Toggle latches hold a round cover on a glove port, and each needs a fixed point on the chamber's front wall to pull against. The latch reaches out with a U-bolt of 3 mm wire whose legs are 17.5 mm apart between centres. Its cross wire lies parallel to the wall, 85 mm from the port's axis and with its centre 8.5 mm off the wall, and is pulled away from the wall with up to 1000 N, along a line that leans 13.3° toward the port. The user swings the wire in from the side away from the port, and it must not slip off while slack. The cover's edge is at 71 mm radius. The yearly need is 1200.

A hook open on the side away from the port does this in one flat shape, so I cut it by laser from 10 mm stainless 304 and weld its foot to the wall. Ten millimetres passes between the U-bolt's legs, which leave 14.5 clear.

The wire bears under an arm 10 mm above the wall, which puts its centre at 8.5. A lip hangs 2 mm below that seat and keeps a slack wire in; the 8 mm left under the lip lets the 3 mm wire through easily. The post is 5 mm thick and stands on the port side, 7.4 mm outside the cover's edge. At 1000 N the leaning pull is 973 N away from the wall, 4.1 mm off the post's middle, and 230 N toward the port, 8.5 mm above the wall. Both bend the post the same way, so its foot sees (973 x 4.1 + 230 x 8.5) / 41.7 = 143 MPa in bending and 19 in tension, 162 together. 304 yields at about 205, so the post holds. Corners away from the wall are rounded to 1 mm.

The model, in build123d:

```python
"""Latch lug. A hook for the U-bolt, which lies at X = 0; Y is out from the wall."""

from build123d import *

BOLT_D = 3
LUG_T, LUG_H, LUG_SEAT, LUG_POST, LUG_LIP = 10, 15, 10, 5, 2

gap = BOLT_D / 2 + 0.1
with BuildPart() as lug:
    with BuildSketch() as hook:
        Polygon((-gap - LUG_POST, 0), (-gap, 0), (-gap, LUG_SEAT), (gap, LUG_SEAT), (gap + 1, LUG_SEAT - LUG_LIP),
                (gap + 4, LUG_SEAT - LUG_LIP), (gap + 4, LUG_H), (-gap - LUG_POST, LUG_H), align=None)
        fillet(hook.vertices().filter_by_position(Axis.Y, 1, LUG_H), 1)
    extrude(amount=LUG_T)

result = lug.part
```
